Each of the two battery packs in an unmanned aircraft needs something to hold it down on its tray. That makes 80 a year.

Take the middle of the pack's underside as datum, x along the pack. The pack is 120 mm long, 88 mm wide and 108 mm high, and weighs 2.15 kg. Its neighbours hold it sideways, so nothing may stand beyond its width. A foam pad, 100 × 46 × 3 mm, is stuck on top and should be squeezed by about a third. The tray has M4 threads at x ±75, y ±15. Other equipment starts 86 mm from the middle, fore and aft.

In the worst gust the pack pulls upward with 120 N; fore and aft it pushes with less than 10 N. The bay is dry. The pack must come out with a hex key.

A bridge over the pack's length holds it down and also stops it sliding fore and aft. I cut it from 1.5 mm 5052-H32 sheet, which bends without cracking, and fold it four times on the brake to an inner radius of 1.5 mm.

The strap is 50 mm wide, a little more than the pad. Inside it is 110 mm high: 108 for the pack and 2 for the squeezed foam. Each leg has 0.3 mm of play to the pack.

If the roof is taken as simply supported over its 120 mm, 120 N spread over the pad's 100 mm gives 2,100 N mm. On a section modulus of 18.8 mm³ that is 112 MPa, a little under 60% of the yield stress.

The feet are 22 mm long and end 84 mm from the middle, just inside the room allowed. Two 4.5 mm holes in each take the M4 screws, which are reached from above.

The model, in FreeCAD:

```python
"""Battery strap."""

import FreeCAD as App
import Part
from FreeCAD import Vector

CLEAR = {3: 3.4, 4: 4.5, 5: 5.5, 6: 6.6, 8: 9}
BATTERY_LENGTH, BATTERY_HEIGHT = 120, 108
STRAP_W, STRAP_T, STRAP_R, STRAP_FOOT, STRAP_SCREWS = 50, 1.5, 1.5, 22, [(x, y) for x in (-75, 75) for y in (-15, 15)]
STRAP_HALF = BATTERY_LENGTH / 2 + 0.3
STRAP_HIGH = BATTERY_HEIGHT + 2
STRAP_HOLE = CLEAR[4]


def rounded(corners):
    """A polygon in XZ whose square corners (x, z, radius) are rounded."""
    points = [Vector(x, 0, z) for x, z, radius in corners]
    edges = []
    for i, (x, z, radius) in enumerate(corners):
        following = (i + 1) % len(corners)
        point = points[i]
        back = (points[i - 1] - point).normalize()
        ahead = (points[following] - point).normalize()
        if radius:
            inward = back + ahead
            centre = point + inward * radius
            middle = centre - inward.normalize() * radius
            edges.append(Part.Arc(point + back * radius, middle, point + ahead * radius).toShape())
        end = points[following] - ahead * corners[following][2]
        edges.append(Part.LineSegment(point + ahead * radius, end).toShape())
    return Part.Face(Part.Wire(edges))


def both_sides(corners):
    return [*corners, *((-x, z, r) for x, z, r in reversed(corners))]


half, high = STRAP_HALF, STRAP_HIGH
outer = STRAP_R + STRAP_T
foot = half + STRAP_T + STRAP_FOOT
under = [(foot, 0, 0), (half, 0, outer), (half, high, STRAP_R)]
over = [(foot, STRAP_T, 0), (half + STRAP_T, STRAP_T, STRAP_R), (half + STRAP_T, high + STRAP_T, outer)]
profile = rounded(both_sides(under) + both_sides(over)[::-1])
profile.translate(Vector(0, -STRAP_W / 2, 0))
strap = profile.extrude(Vector(0, STRAP_W, 0))
for x, y in STRAP_SCREWS:
    strap = strap.cut(Part.makeCylinder(STRAP_HOLE / 2, 3 * STRAP_T, Vector(x, y, -STRAP_T)))

result = strap
Part.show(result)
```
